Each battery pack is a rectangular tube, 62 × 54 mm outside and 60 × 52 mm inside, that needs its ends closed. The same closures must locate the pack on the drone and let it be changed without tools. One design should serve both ends.

Datum: the tube's end, on its axis. The pack lies on a 1 mm deck, beside an upright plate 2 mm thick that stands 3 mm from its side. The plate has an 8.6 mm hole at mid-height, 7 mm beyond the tube's end. The deck has a hole for an M4 × 8 thumb screw, also 7 mm beyond, but 6 mm off the axis toward the plate, so that a pack fits only one way round. Stay within 20 mm of the tube's end; inside the tube there is only 8 mm before the battery cells begin.

A pack weighs about 2.1 kg; a 2 g landing puts 20 N on each closure. Outdoors, 320 a year.

The cap is a hollow block 14 mm long with an 8 mm plug that is glued into the tube. The plug has 0.15 mm of gap a side for adhesive.

A peg 8 mm in diameter and 8 mm long stands out of the side. It crosses the 3 mm gap and the 2 mm plate, with a tapered tip to find the hole. It holds the pack in height and along its length, so a single thumb screw at each end is enough.

That screw needs metal thread, since packs are changed often. A 5 mm hole, 9 mm deep, takes a heat-set M4 insert, in a solid pillar left inside the cap. There is a hole above and below: turned over, the same cap fits the other end.

With a side peg, inner pillars and a hollow, a mould would need slides. At 320 a year I print it in PA12 instead, with a 2 mm end wall.

The part in CadQuery (millimetres):

```python
"""Pack cap."""

import cadquery as cq

SIDES = (1, -1)
PACK_W = 62
PACK_H = 54
PACK_WALL = 1
PACK_R = 5
PACK_CAP = 14
PACK_PLUG = 8
PEG_D = 8
PACK_KEY = 6


def rounded_block(x, length, width, height, radius):
    """A block along X from the given x, with its long edges rounded."""
    return (
        cq.Workplane("YZ", origin=(x, 0, 0))
        .rect(width, height)
        .extrude(length)
        .edges("|X")
        .fillet(radius)
    )


def make_pack_cap():
    """Origin at the case's end. Its peg enters the side plate, and a thumb screw locks it to the deck."""
    wide, high = PACK_W - 2 * PACK_WALL - 0.3, PACK_H - 2 * PACK_WALL - 0.3
    cap = rounded_block(0, PACK_CAP, PACK_W, PACK_H, PACK_R).faces(">X").edges().fillet(2)
    plug = rounded_block(-PACK_PLUG, PACK_PLUG, wide, high, 4)

    depth = PACK_PLUG + PACK_CAP - 2
    lugs = (
        cq.Workplane("YZ", origin=(-PACK_PLUG, 0, 0))
        .pushPoints([(-PACK_KEY, s * high / 2) for s in SIDES])
        .rect(11, 22)
        .extrude(depth)
    )
    pocket = rounded_block(-PACK_PLUG, depth, wide - 4, high - 4, 3).cut(lugs)

    peg = (
        cq.Workplane("XY", origin=(PACK_CAP / 2, -PACK_W / 2, 0))
        .polyline([(0, 1), (PEG_D / 2, 1), (PEG_D / 2, -6), (PEG_D / 2 - 1.2, -8), (0, -8)])
        .close()
        .revolve(360, (0, 0), (0, 1))
    )

    cap = cap.union(plug).cut(pocket).union(peg)
    for s in SIDES:
        bore = (
            cq.Workplane("XY", origin=(PACK_CAP / 2, -PACK_KEY, s * PACK_H / 2))
            .circle(5 / 2)
            .extrude(-s * 9)
        )
        cap = cap.cut(bore)
    return cap


result = make_pack_cap()
```
